One long side of an outdoor transformer's oil tank is needed, 100 a year. It closes the space between floor and rim, 1,718 mm high, and between the seams of the two end walls, 2,665 mm apart.

From the lower left corner, four 130 mm wide outside stiffeners stand at 670, 1,250, 1,830 and 2,410 mm, and a 20 mm inside rib at 280 mm. Eight oil pipes of 88.9 mm outside diameter pass through at 380, 960, 1,540 and 2,120 mm, at heights of 188 and 1,568 mm, and must be tight against oil. Each pair carries a 3.2 kN radiator whose weight acts 565 mm out. Lifting hooks near the top, at 30 and 2,645 mm, take up to 52 kN each; separate bars take their bending. Oil pressure reaches 79 kPa at the floor.

The widest clear bay, between two stiffeners, is 580 − 130 = 450 mm. An 8 mm plate held at both edges sees 0.5 × 0.079 × (450/8)² = 125 MPa there. S355 leaves room for weld faults and for the holes, which in the wide bays lie in the middle, where bending is half as large.

The radiator adds a push and pull of 3.2 × 565/1,380 = 1.3 kN at its two pipes. That is small beside some 60 kN of pressure on a bay.

The wall stays a flat sheet, 2,665 × 1,718 mm, with no folds: the end walls bring the corners, so the seams lie on flat plate. One cutting program makes the outline and all eight holes. Each pipe passes through its hole and is welded from both sides. The holes are 90.5 mm: a pipe may be 1% over size, or 89.8 mm, and would not go into a hole of its nominal 88.9 mm. A pipe of nominal size has 0.8 mm of room all round, which the welds cover.

The part in CadQuery (millimetres):

```python
"""Front wall, seen from outside: x = 0 lies 1,250 mm to the right of its lower left corner, y = 0 is its lower edge, and z runs outward from its inside face."""

import cadquery as cq

TANK_X0 = -1395
TANK_X1 = 1735
WALL = 8
END_CHAMFER = 100
NOSE_CHAMFER = 275
END_LEG = 45
SKID_H = 100
FLOOR_T = 12
FLOOR_Z = SKID_H + FLOOR_T
COVER_Z, COVER_T = 1870, 12
RIM_T = 20
RIM_GAP = 8
RIM_Z = COVER_Z - COVER_T - RIM_GAP - RIM_T
WALL_H = RIM_Z - FLOOR_Z
SIDE_X0, SIDE_X1 = TANK_X0 + END_CHAMFER, TANK_X1 - NOSE_CHAMFER
DN80_D = 88.9
PIPE_HOLE_D = DN80_D + 1.6  # a pipe may be 1% over size
RADIATORS, RADIATOR_PITCH = 4, 580
PANEL_H = 1380
HEADER_Z0 = 300
HEADER_Z1 = HEADER_Z0 + PANEL_H


def corners(x0, x1, y0, y1):
    return [(x0, y0), (x1, y0), (x1, y1), (x0, y1)]


RADIATOR_XS = [(k - (RADIATORS - 1) / 2) * RADIATOR_PITCH for k in range(RADIATORS)]


def make_front_wall():
    return (
        cq.Workplane("XY")
        .polyline(corners(SIDE_X0 + END_LEG, SIDE_X1 - END_LEG, 0, WALL_H))
        .close()
        .pushPoints([(x, z - FLOOR_Z) for x in RADIATOR_XS for z in (HEADER_Z0, HEADER_Z1)])
        .circle(PIPE_HOLE_D / 2)
        .extrude(WALL)
    )


result = make_front_wall()
```
